At the elbow end of a robot's upper arm, a cast aluminium shell is cut off on a slant to give access to a motor's driver board and cables. Your part closes that opening and continues the arm's rounded skin without a step. The opening is flat, about 192 mm long and 140 mm wide. From its middle, with u along it toward the shoulder, four M4 threads, 12 mm deep, lie at u = 67, ±39 mm across, and at u = -64, ±46 mm across. A foam ring 1.5 mm thick lies on the rim, with 7 mm holes round the threads, and should be squeezed by a third. People may bump into the arm, and it is wiped with damp cloths; no screw head may stand out. Sixty robots a year are built.

The skin curves both ways, and only 60 are needed a year, so a mould would not pay. I print the cover in PA12 powder, which needs no supports inside the hollow shape, and paint it to match the arm. A 3 mm wall keeps it stiff enough for knocks and light.

Its outside is the arm's own surface, carried on beyond the cut, so the two meet flush. The rim stops 1 mm above the casting. Four feet, 6.8 mm in diameter and 1 mm high, pass through the foam's holes and rest on metal. They set the squeeze from 1.5 to 1 mm, and as long as they hold, the screws cannot crush the foam or bend the rim. Each foot has 20 mm² round its hole. A usual M4 torque of 2.5 N m pulls with about 3 kN and would press it with 150 MPa, and PA12 yields at about 45. So the screws are tightened to 0.5 N m only, which gives about 600 N and 30 MPa, and thread locker keeps them from working loose.

Over each foot stands an 11 mm pillar with a 4.5 mm hole. An 8.4 mm well sinks the button head down to 2 mm above the rim. At u = -64 this puts it out of reach of hands and cloths. At u = 67 the skin falls away so steeply that with a seat 3 mm above the rim the head's edge, on the well's low side, would lie only about 0.2 mm under it, and a print can stray by more than that. With the seat at 2 mm the edge lies about 1.2 mm under the skin, measured along the screw. This leaves 3 mm of PA12 under each head, foot included, and an M4 × 12 screw has 9 mm in the casting.

CAD program (build123d, mm):

```python
"""Top cover."""

import math
from functools import cache
from build123d import *

class Sizes(dict):
    """A bundle of named sizes."""

    def __getattr__(self, name):
        return self[name]

    def __setattr__(self, name, size):
        self[name] = size


CLEAR = {2.5: 2.9, 3: 3.4, 4: 4.5, 5: 5.5, 6: 6.6, 8: 9, 10: 11}
CAPTIVE_WASHER = {3: (6, 0.5), 5: (10, 1), 6: (12, 1.6)}  # hardened, under a cap screw's head: diameter and thickness
BUTTON_HEAD = {3: (5.7, 1.65), 4: (7.6, 2.2), 5: (9.5, 2.75)}
UP = (Align.CENTER, Align.CENTER, Align.MIN)
UPPER_ARM = 710
SEAM = 0.6  # running gap between two links
COVER_WALL = 3
COVER_GAP = 1
SHOULDER_R = 81
ELBOW_R = 73
J2_SEAM = 129
J3_SEAM = 75
J2_FACE = 205
J3_FACE = 70
LARGE_END = Sizes(name="Large", tube=25, tube_bore=22, tube_flange=27.6, ring_seat=24, tube_bearing=32, shaft_bore=27, journal=35, tip=34, flats=32, tail=30,
                  bearing=47, seal=42, washer=(45.4, 39.2, 0.7), waves=4, washer_free=2.2, brake=80, brake_l=16, brake_nm=4, brake_g=430, posts=70, screw=3, brake_screw=20,
                  ring=46, ring_hub=36, notch=33, core=2.2, motor_pitch=4.2, lead_hole=6, v_ring=(5, 10))
SMALL_END = Sizes(name="Small", tube=15, tube_bore=12, tube_flange=17.6, ring_seat=14, tube_bearing=21, shaft_bore=16, journal=20, tip=19, flats=18, tail=17.6,
                  bearing=32, seal=26, washer=(30.4, 25.4, 0.5), waves=3, washer_free=2.3, brake=53, brake_l=11, brake_nm=0.6, brake_g=120, posts=45, screw=2.5, brake_screw=16,
                  ring=32, ring_hub=24, notch=19.5, core=1.3, motor_pitch=3, lead_hole=4, v_ring=(3.5, 7))
BEARING_W = 7
TUBE_BEARING_W = 4
SEAL_W = 4
BOARD_T = 1.6
RING_T = 3
OUTPUT_RING_T = 4
READ_GAP, BOARD_GAP = 0.6, 3.5  # the second clears the pins and parts under the driver board
TAIL_L = 4
WASHER_H = 1.5
SEAL_SHOULDER = (0.8, 1)  # between rotor seal and front bearing: its height and its thickness
STACK_SCREWS, CLOSING_SCREWS, OUTPUT_SCREWS = 12, 4, 8


def cartridge(**given):
    """A drive's sizes, with the levels along its axis worked out."""
    s = Sizes(**given)
    s.teeth_d = 2.54 * s.gear
    s.sleeve = s.od + 5
    s.z_cup = s.sensor_t + s.bearing_w
    s.z_spline = s.z_cup + s.cup_l
    s.z_flange = s.z_spline + s.spline_w
    s.z_housing = s.z_flange + s.flange_t
    s.z_seat = s.z_housing + s.housing_flange_t
    s.z_seal = s.z_flange + 1 + SEAL_W  # the rotor seal's back
    s.z_front_bearing = s.z_seal + SEAL_SHOULDER[1]
    s.z_stack = s.z_front_bearing + BEARING_W + 1.5  # the front bearing lies under the end winding
    s.z_rear_bearing = s.z_stack + s.stack + s.overhang + 1.5
    s.z_brake = s.z_rear_bearing + BEARING_W + WASHER_H
    s.z_motor_ring = s.z_brake + s.end.brake_l + 1
    s.z_tube_bearing = s.z_motor_ring + RING_T - TUBE_BEARING_W
    s.z_tail = s.z_tube_bearing - 1 - TAIL_L
    s.z_reader = s.z_motor_ring + RING_T + READ_GAP
    s.z_output_ring = s.z_reader + BOARD_T + READ_GAP
    s.z_board = s.z_output_ring + OUTPUT_RING_T + BOARD_GAP
    s.z_tube_end = s.z_board - 0.5
    s.z_end = s.z_board + BOARD_T
    return s


LARGE = cartridge(name="Large", end=LARGE_END, gear=40, ratio=120, rated=294, peak=617, od=135, pcd=120, screw=6, spline_hole=9, spline_w=17, cup_l=28.6,
                  boss=64, boss_bore=32, boss_pcd=50, boss_screw=10, bearing_w=20, race=90, sensor_t=14, sensor=110, hub=64, pilot=82, window=(66, 78), beam=32,
                  root_r=1, gauge_w=11, link_pcd=96, dowel=6, dowel_l=20, flange_t=5, housing_flange_t=9, housing=106, motor=100, stack=22, overhang=6, gap_d=74, rotor_bore=44,
                  seat_t=12, web_t=13, cup_screw=40, closing_screw=60, mount_screw=80, link_screw=25, cavity=104.5, o_ring=(107, 1.5), lead_r=43,
                  motor_nm=3.5, motor_rpm=2400, gear_g=1700, bearing_g=1750, motor_g=980)
MEDIUM = cartridge(name="Medium", end=LARGE_END, gear=32, ratio=100, rated=137, peak=333, od=110, pcd=100, screw=5, spline_hole=6.6, spline_w=14, cup_l=23.8,
                   boss=52, boss_bore=26, boss_pcd=40, boss_screw=8, bearing_w=18, race=74, sensor_t=12, sensor=90, hub=52, pilot=67, window=(54, 63), beam=11,
                   root_r=1, gauge_w=8, link_pcd=78, dowel=5, dowel_l=16, flange_t=5, housing_flange_t=8, housing=86, motor=80, stack=18, overhang=5, gap_d=59, rotor_bore=44,
                   seat_t=10, web_t=10, cup_screw=35, closing_screw=55, mount_screw=70, link_screw=20, cavity=84.5, o_ring=(87, 1.5), lead_r=36,
                   motor_nm=1.8, motor_rpm=3000, gear_g=890, bearing_g=1050, motor_g=500)
SMALL = cartridge(name="Small", end=SMALL_END, gear=20, ratio=100, rated=40, peak=82, od=70, pcd=62, screw=3, spline_hole=3.5, spline_w=7.5, cup_l=21.3,
                  boss=32, boss_bore=16, boss_pcd=24, boss_screw=5, bearing_w=14, race=44, sensor_t=9, sensor=57, hub=31, pilot=42, window=(32, 39), beam=10,
                  root_r=0.7, gauge_w=4, link_pcd=50, dowel=3, dowel_l=10, flange_t=4, housing_flange_t=6, housing=55, motor=50, stack=18, overhang=3.5, gap_d=37, rotor_bore=26,
                  seat_t=7, web_t=9, cup_screw=25, closing_screw=40, mount_screw=50, link_screw=16, cavity=53, o_ring=(55, 1), lead_r=21.5,
                  motor_nm=0.55, motor_rpm=3000, gear_g=270, bearing_g=330, motor_g=190)
WIDE = Sizes(**{**SMALL, "name": "Wide", "sensor": 96, "pilot": 70, "link_pcd": 86, "link_screw": 30, "hub": 40, "window": (44, 54), "beam": 6,
                "gauge_w": 3, "race": 73, "spigot": 78, "cup_screw": 16, "bearing_g": 520, "seat_t": 12, "mount_screw": 55})
WIDE_SCREW = 4


def polar(diameter, count, start=0):
    """Points on a bolt circle."""
    return [(diameter / 2 * math.cos(a), diameter / 2 * math.sin(a)) for a in (math.radians(start + 360 * k / count) for k in range(count))]


def bore(points, diameter, z0, z1, plane=Plane.XY):
    """Flat-ended holes between two levels of a plane, in the part being built."""
    with Locations(*[plane.location * Pos(x, y, (z0 + z1) / 2) for x, y in points]):
        Cylinder(diameter / 2, abs(z1 - z0), mode=Mode.SUBTRACT)


def along_x(x, radius, centre=0, way=1):
    return (x, centre + way * radius, x, centre - way * radius, radius)


def along_y(y, radius, centre=0, half_width=None):
    return (centre + radius, y, centre - radius, y, half_width or radius)


def corner(radius_x, radius_y, throat, fullness, half_width=None, swell=0, at=(0, 0), way=1):
    """Rows that fan round a throat from a leg along x into a leg along y; fullness 2 is a pipe bend, 10 nearly a mitre."""
    rows = []
    for step in range(13):
        sin, cos = math.sin(step * math.pi / 24), abs(math.cos(step * math.pi / 24))
        back = ((sin / (throat + 2 * radius_y)) ** fullness + (cos / (throat + 2 * radius_x)) ** fullness) ** (-1 / fullness)
        x, y = at[0] + radius_y + throat, radius_x + throat
        wide = radius_x + ((half_width or radius_y) - radius_x) * sin ** 2 + 2 * swell * sin * cos
        rows.append((x - throat * sin, at[1] + way * (y - throat * cos), x - back * sin, at[1] + way * (y - back * cos), wide))
    return rows[::way]


def faired(rows, pitch=22):
    """Evenly spaced rows on the cubic B-spline that the given rows control."""
    rows = [[2 * a - b for a, b in zip(*rows[:2])], *rows, [2 * a - b for a, b in zip(rows[-1], rows[-2])]]
    out = []
    for four in zip(rows, rows[1:], rows[2:], rows[3:]):
        count = max(round(math.dist(four[1][2:4], four[2][2:4]) / pitch), 1)
        for t in (k / count for k in range(count)):
            weights = ((1 - t) ** 3, 3 * t ** 3 - 6 * t * t + 4, 3 * (t + t * t - t ** 3) + 1, t ** 3)
            out.append([sum(w * v for w, v in zip(weights, column)) / 6 for column in zip(*four)])
    return [*out, rows[-2]]


def skin(link, wall=0):
    """The link's outer body; with a wall, the room inside it."""
    rows, sections = faired(link.rows), []
    for k, (ax, ay, bx, by, wide) in enumerate(rows):
        before, after = rows[max(k - 1, 0)], rows[min(k + 1, len(rows) - 1)]
        across = Vector(ax - bx, ay - by).normalized()
        lean = [wall / abs(across.cross(Vector(after[i] - before[i], after[i + 1] - before[i + 1]).normalized()).Z) for i in (0, 2)]
        a, b = Vector(ax, ay) - across * lean[0], Vector(bx, by) + across * lean[1]
        half, middle = (a - b) / 2, (a + b) / 2
        points = [middle + half * cos + Vector(0, 0, (wide - wall) * sin) for cos, sin in polar(2, 16)[:9]]
        rise = Vector(0, 0, (wide - wall) * math.pi / 8)
        sections.append(Edge.make_spline(points, [rise, -rise], parameters=list(range(9)), scale=False))
    upper = Shell.make_loft([Wire([edge]) for edge in sections]).face()
    ends = [Face(Wire([edge, edge.mirror(Plane.XY)])) for edge in (sections[0], sections[-1])]
    return Solid(Shell([upper, upper.mirror(Plane.XY), *ends]))


def end_plane(x, y, way):
    """A machined face of a link; its normal points out of the link's mouth."""
    return Plane((x, y, 0), (0, 0, 1), (*way, 0))


def seat(size, plane, seam, reach, spigot=None, skirt=0):
    """The bulkhead that a cartridge is bolted to. seam: the link's end, above this face; spigot: radii and top of a green ring's seat."""
    return Sizes(size=size, plane=plane, seam=seam, reach=reach, spigot=spigot, skirt=skirt, thick=size.seat_t, bore=size.housing,
                 pad=size.sleeve / 2, back=(size.pcd + CAPTIVE_WASHER[size.screw][0]) / 2 + 0.5, holes=mount_holes(size), hole=CLEAR[size.screw], threaded=False,
                 dowel=0, taps=[])


def web(size, plane, seam, reach, taps=()):
    """The bulkhead that is bolted to a torque sensor."""
    return Sizes(size=size, plane=plane, seam=seam, reach=reach, spigot=None, skirt=0, thick=size.web_t, bore=size.pilot, pad=size.sensor / 2 + 1,
                 back=(size.link_pcd + CAPTIVE_WASHER[size.screw][0]) / 2 + 0.5, holes=link_holes(size), dowel=size.dowel,
                 hole=WIDE_SCREW if size is WIDE else CLEAR[size.screw], threaded=size is WIDE, taps=list(taps))


def cover(start, stop, screw, holes):
    """A slanted opening between two points of the link's plane; its screws lie in pairs about that plane."""
    way = (Vector(stop) - Vector(start)).normalized()
    return Sizes(plane=Plane((Vector(start) + Vector(stop)) / 2, way, (way.Y, -way.X, 0)), screw=screw, boss=screw + 7, foot=screw + 2.8, depth=2 * screw + 4,
                 holes=[(u, side * v) for u, v in holes for side in ((1, -1) if v else (1,))])


def mount_holes(size):
    return [p for k, p in enumerate(polar(size.pcd, STACK_SCREWS)) if k % (STACK_SCREWS // CLOSING_SCREWS)]


def link_holes(size):
    return polar(size.link_pcd, OUTPUT_SCREWS, 180 / OUTPUT_SCREWS)


J3_SEAT = J3_FACE + MEDIUM.z_seat
CELL_POSTS = polar(LARGE.link_pcd, 4, 0)[1:]
UPPER = Sizes(
    rows=[along_x(x, SHOULDER_R) for x in (-116, -133)] + corner(SHOULDER_R, 72, 10, 7, 78, at=(-232, 0))
    + [along_y(*row) for row in ((135, 65, -230, 75), (200, 56, -227, 70), (290, 49, -225, 65), (400, 47, -225, 62), (500, 50, -226, 62), (580, 57, -227, 65))]
    + corner(ELBOW_R, 60, 10, 6, 66, at=(-227, UPPER_ARM), way=-1) + [along_x(x, ELBOW_R, UPPER_ARM, -1) for x in (-128, -96, -64)],
    ends=[web(LARGE, end_plane(-J2_FACE, 0, (1, 0)), J2_FACE - J2_SEAM - SEAM, 84, taps=CELL_POSTS),
          seat(MEDIUM, end_plane(-J3_SEAT, UPPER_ARM, (1, 0)), J3_SEAT - J3_SEAM - SEAM, 80)],
    covers=[cover((-297, 135), (-245, -81), 4, [(101, 0), (62, 57), (-42, 48), (-90, 0)]),
            cover((-175, 783), (-285, 625), 4, [(67, 39), (-64, 46)])])
COVER_SEAT = 2  # above the rim; at 3, the heads toward the shoulder would lie barely under the skin


def skin_at(link, lid, wall=0):
    """The skin in the frame of one of its openings."""
    return skin(link, wall).moved(lid.plane.location.inverse())


def cover_shell(link, lid):
    """The skin beyond a gasket, with a pillar, a foot and a sunk seat for each screw."""
    with BuildPart() as room:
        add(skin_at(link, lid, COVER_WALL))
        bore(lid.holes, lid.boss, -2, 40)
    with BuildPart() as shell:
        add(skin_at(link, lid))
        split(bisect_by=Plane.XY.offset(COVER_GAP), keep=Keep.TOP)
        add(room.part, mode=Mode.SUBTRACT)
        with Locations(*lid.holes):
            Cylinder(lid.foot / 2, COVER_GAP, align=UP)
        bore(lid.holes, CLEAR[lid.screw], 0, 60)
        bore(lid.holes, BUTTON_HEAD[lid.screw][0] + 0.8, COVER_GAP + COVER_SEAT, 60)
    return shell.part


@cache
def make_top_cover():
    return cover_shell(UPPER, UPPER.covers[1])


result = make_top_cover()
```
